Design the moving leaf of a long hinge that carries a clear plastic hood weighing less than 1 kg. The hood swings through about 185 degrees, many times a day.

Take the hinge rod's axis as datum, with x = 0 at its middle mark. The rod is 3 mm thick. The fixed leaf's knuckles have an outer radius of 3.15 and fill x −87.7 to −31.3 and 26.3 to 82.7. A 5 mm steel cam, which works a safety switch, is to be welded to your leaf's right end at x 110, concentric with the rod. The left end of the rod is at x −115.

The hood hangs below the leaf on three M3 studs at x 0 and ±102, 14 from the axis, over a silicone strip 16 wide that is centred on them. The strip's upper face lies 3.15 below the axis. The hinge is wiped with ethanol. Yearly need: 400.

Sheet steel can form the knuckles and the flat in one piece, so I laser cut the leaf from 1.5 mm DC01 and curl it. DC01 bends tightly without cracking and takes the cam's weld. Paint follows the weld.

Three knuckles, 27, 57 and 27 mm long, fill the spaces that the fixed leaf leaves, with 0.3 mm at each joint. They are curled through 290 degrees to an inner radius of 1.65, which gives the 3 mm rod 0.15 mm all round.

Between the knuckles the flat starts 3.65 mm from the axis, so the other leaf's knuckles pass with 0.5 mm to spare. It ends 22 mm out, which covers the whole silicone strip and spreads the studs' pull along the hood. The stud holes are 3 mm, for self-clinching studs.

The model, in FreeCAD:

```python
"""Hood leaf."""

import FreeCAD as App
import Part
from FreeCAD import Vector

SHEET = 1.5
KNUCKLE_R = 1.65
CURL = 290
KNUCKLE_PLAY = 0.3
LEAF_W = 22
KNUCKLE_OUT = KNUCKLE_R + SHEET
KNUCKLE_X = (-115, -88, -31, 26, 83, 110)
HOOD_STUD_X, HOOD_STUD_REACH = (-102, 0, 102), 14


def leaf(way, first):
    """A leaf that runs from the rod toward +y (1) or -y (-1), curled on every second length from the first."""
    length = KNUCKLE_X[-1] - KNUCKLE_X[0] - 2 * KNUCKLE_PLAY * first
    width = LEAF_W - KNUCKLE_OUT - 0.5
    middle = way * (LEAF_W + KNUCKLE_OUT + 0.5) / 2
    sheet = Part.makeBox(length, width, SHEET, Vector(KNUCKLE_X[0], middle - width / 2, -KNUCKLE_OUT))
    knuckles = []
    for left, right in list(zip(KNUCKLE_X, KNUCKLE_X[1:]))[first::2]:
        left, right = left + KNUCKLE_PLAY * first, right - KNUCKLE_PLAY * first
        section = Part.Face(Part.makePolygon([
            Vector(left, 0, -KNUCKLE_OUT),
            Vector(right, 0, -KNUCKLE_OUT),
            Vector(right, 0, -KNUCKLE_R),
            Vector(left, 0, -KNUCKLE_R),
            Vector(left, 0, -KNUCKLE_OUT),
        ]))
        knuckles.append(section.extrude(Vector(0, way * LEAF_W, 0)))
        knuckles.append(section.revolve(Vector(0, 0, 0), Vector(-way, 0, 0), CURL))
    return sheet.multiFuse(knuckles).removeSplitter()


part = leaf(-1, 0)
for x in HOOD_STUD_X:
    part = part.cut(Part.makeCylinder(3 / 2, SHEET + 2, Vector(x, -HOOD_STUD_REACH, -KNUCKLE_OUT - 1)))

result = part
Part.show(result)
```
